This part carries the torque of a servo motor into the reducer of a robot's shoulder. Distances are from the end of the motor's shaft, positive towards the reducer.

- Motor shaft: 19 mm in diameter, plain for 31 mm back to its shoulder, with an M5 thread in its end. Its key is 6 mm wide, tops out 12.1 mm from the axis and stops 4 mm short of the shaft's end.
- Reducer: an internal involute spline, 17 teeth, module 1.25, 20°, from 28 to 46 mm. Behind it a bore of 12 mm stays free up to 55 mm.
- The passage between them is 36 mm in diameter.
- The two axes can lie 0.06 mm apart.
- Torque is 10 N m at peak, reversing, at up to 5,000 rpm, in grease.
- It must not work loose along the shaft.
- We need 300 a year.

One piece does the whole job: a keyed hub at one end and a spline at the other, 75 mm long. It is turned from 16MnCr5 because the reversing teeth need a hard skin over a tough core; the spline is hobbed and then case-hardened.

The hub is 32 mm in diameter, 2 mm clear of the passage all round. Its 19 mm bore is 30 deep, so the floor seats on the shaft's end before the hub reaches the shoulder. A 5.5 mm hole runs on through the part for a long M5 screw, which clamps it there.

The keyway ends blind, so a 7 mm cross hole at its end gives the slotting tool somewhere to run out. The neck is 18 mm, just under the 18.1 mm tooth root, which lets the hob run clear. At 10 N m it sees only about 9 MPa.

The teeth run from 29 to 45 mm, wholly inside the socket. They are 0.15 mm thin, so the spline can float when the axes disagree.

CAD program (CadQuery, mm):

```python
"""J2 input shaft."""

import math
import cadquery as cq

KEYWAY_PLAY = 0.06  # a hub's keyway is DIN 6885 D10, so that it slides onto its key without fitting; an end screw or set screw then holds the hub fast
SERVO_SHAFT = 19
SERVO_KEY = (6, 12.3)  # width, the keyway's reach from the axis
SPLINE_TEETH, SPLINE_PLAY, SPLINE_MODULE = 17, 0.15, 1.25  # teeth thinned by 0.15 float 0.07 to every side, and the two axes lie at most 0.06 apart

# z = 0 is the end of the motor's shaft
start, collar_end, spline_start, end = -30, 7, 29, 45
collar, neck, spline = 32 / 2, 18 / 2, SPLINE_MODULE * (SPLINE_TEETH + 2) / 2
socket, bore = SERVO_SHAFT / 2, 5.5 / 2
edge = 0.5


def polar(radius, angle):
    return radius * math.cos(math.radians(angle)), radius * math.sin(math.radians(angle))


def gear(module, teeth, backlash, z0):
    """The outline of an involute gear of 20 degrees, with a tooth on +x."""
    pitch = module * teeth / 2
    base, tip, root = pitch * math.cos(math.radians(20)), pitch + module, pitch - 1.25 * module

    def half_angle(r):
        roll = math.acos(min(base / r, 1))
        involute = math.tan(math.radians(20)) - math.radians(20) - math.tan(roll) + roll
        return math.degrees((math.pi * module / 2 - backlash) / 2 / pitch + involute)

    radii = [base, (2 * base + tip) / 3, tip]
    step = 360 / teeth
    outline = cq.Workplane("XY", origin=(0, 0, z0)).moveTo(*polar(base, -half_angle(base)))
    for k in range(teeth):
        middle = k * step
        rising, falling = ([polar(r, middle + side * half_angle(r)) for r in radii] for side in (-1, 1))
        outline = (
            outline.threePointArc(rising[1], rising[2])
            .lineTo(*falling[2])
            .threePointArc(falling[1], falling[0])
            .lineTo(*polar(root, middle + half_angle(base)))
            .lineTo(*polar(root, middle + step - half_angle(base)))
        )
        if k < teeth - 1:
            outline = outline.lineTo(*polar(base, middle + step - half_angle(base)))
    return outline.close()


shaft = (
    cq.Workplane("XZ")
    .polyline([
        (collar - edge, start),
        (collar, start + edge),
        (collar, collar_end - edge),
        (collar - edge, collar_end),
        (neck, collar_end),
        (neck, spline_start),
        (spline - edge, spline_start),
        (spline, spline_start + edge),
        (spline, end - edge),
        (spline - edge, end),
        (bore + edge, end),
        (bore, end - edge),
        (bore, edge),
        (bore + edge, 0),
        (socket, 0),
        (socket, start + edge),
        (socket + edge, start),
    ])
    .close()
    .revolve(360, (0, 0, 0), (0, 1, 0))
)

# the gaps of the spline
gaps = (
    cq.Workplane("XY", origin=(0, 0, spline_start))
    .circle(SPLINE_MODULE * (SPLINE_TEETH + 4) / 2)
    .extrude(end - spline_start)
    .cut(gear(SPLINE_MODULE, SPLINE_TEETH, SPLINE_PLAY, spline_start).extrude(end - spline_start))
)
shaft = shaft.cut(gaps)

# The cross hole into which the slotting tool runs out at the blind end of the keyway
d = SERVO_KEY[0] + 1
relief = cq.Workplane("YZ", origin=(socket - 1, 0, -d / 2)).circle(d / 2).extrude(collar - socket + 1.5)
shaft = shaft.cut(relief)

# a keyway toward +x
keyway = (
    cq.Workplane("XY", origin=(0, 0, start))
    .rect(SERVO_KEY[1], SERVO_KEY[0] + KEYWAY_PLAY)
    .extrude(-d / 2 - start)
    .translate((SERVO_KEY[1] / 2, 0, 0))
)
shaft = shaft.cut(keyway)

result = shaft
```
